3,000 motor shafts a year, for a drive whose customers fit their own pulleys. All lengths are from the mounting face, backwards unless noted.

Two bearings, 5 × 13 × 4, inner rings 7.6 across: the front one from 4 to 8, the rear one from 39.6 to 43.6. A ring 1.3 thick is pressed on ahead of the front bearing. Between the bearings sits the rotor, 29 long, from 10 to 39. Its parts have 6.0 bores, are pressed on from the rear and need a stop in front.

The shaft stands out 13 mm for a 5 mm pulley bore with a set screw, and a rubber seal lip turns with it. The belt pulls 50 N, 5 mm out from the face. Peak torque is 0.15 N m, and fitting a pulley can push 50 N inwards. Splashes reach the outer end.

Bearings, press fits and a set screw all want a hard, exact surface, and splashes call for stainless. So the shaft is 420, turned soft with stock, hardened, then ground between the 1.6 mm centres left in both ends.

The worst bending is at the front bearing's middle, 11 mm from the belt: 50 × 11 = 550 N mm, or 45 MPa in 5 mm.

Diameters step up from both ends to a 7.2 collar, 2 long. It stops the rotor from one side and the front bearing from the other, and stays within the 7.6 inner ring. The rotor's seat is 6.025, a press in the 6.0 bores, with a 0.15 break at its rear edge to lead them on. The journals are 5.003 for a light grip in the bearings. The outer end is 4.992, so pulleys slide on by hand, and a flat 9 long and 4.5 across takes the set screw.

The part in build123d (millimetres):

```python
"""Shaft. z = 0 at its rear end, 44.4 behind the mounting face, and z runs forwards.

The constants in X count forwards from the drive's rear face, which puts the mounting face at 75.
"""

import math
from build123d import *

LENGTH = 75
FRONT_T = 4
LEAD_IN = 0.3
FRONT_X = LENGTH - FRONT_T
FLANGE_T = 4
PRESS = 0.025
BOSS_X = 29.5
BOSS_FLOOR = 0.9
SHAFT_D, SHAFT_X, SHAFT_OUT = 5, 30.6, 13
JOURNAL_D, OUTPUT_D = SHAFT_D + 0.003, SHAFT_D - 0.008  # k5 in the bearings; the output end holds -0.006 to -0.010
SEAT_D, COLLAR_D = 6, 7.2
FLAT_ACROSS, FLAT_L = 4.5, 9
CENTRE_D, SHOULDER_BREAK = 1.6, 0.15
CORE_X = 37.5
CORE_L = 26
RING_T = 1.5
THRUST_T = 1.3
BEARING_W = 4
WASHER_H = 0.8
SHIM_T = 0.2
REAR_BEARING_X = BOSS_X + BOSS_FLOOR + SHIM_T + WASHER_H
FLANGE_X = FRONT_BEARING_X = FRONT_X - FLANGE_T
COLLAR_X = CORE_X + CORE_L + RING_T
SHAFT_L = LENGTH + SHAFT_OUT - SHAFT_X
LOW = (Align.CENTER, Align.CENTER, Align.MIN)


def shaft_steps():
    """Diameter, start and end of the rear journal, the rotor's seat, the collar, the front journal and the output end."""
    ends = [x - SHAFT_X for x in (SHAFT_X, REAR_BEARING_X + BEARING_W, COLLAR_X, FRONT_BEARING_X, FRONT_BEARING_X + BEARING_W + THRUST_T, LENGTH + SHAFT_OUT)]
    return list(zip((JOURNAL_D, SEAT_D + PRESS, COLLAR_D, JOURNAL_D, OUTPUT_D), ends, ends[1:]))


with BuildPart() as shaft:
    for d, start, end in shaft_steps():
        with Locations((0, 0, start)):
            Cylinder(d / 2, end - start, align=LOW)
    rims = shaft.edges().filter_by(GeomType.CIRCLE).group_by(Axis.Z)
    chamfer(rims[0] + rims[-1], LEAD_IN)
    chamfer(rims[1].sort_by(SortBy.RADIUS)[-1], SHOULDER_BREAK)
    for z, turn in ((0, 0), (SHAFT_L, 180)):
        with Locations(Location((0, 0, z), (turn, 0, 0))):
            Cone(CENTRE_D / 2, 0, CENTRE_D / 2 / math.tan(math.radians(30)), align=LOW, mode=Mode.SUBTRACT)
    with Locations((0, FLAT_ACROSS - SHAFT_D / 2 + 1, SHAFT_L - FLAT_L)):
        Box(SHAFT_D, 2, FLAT_L, align=LOW, mode=Mode.SUBTRACT)

result = shaft.part
```
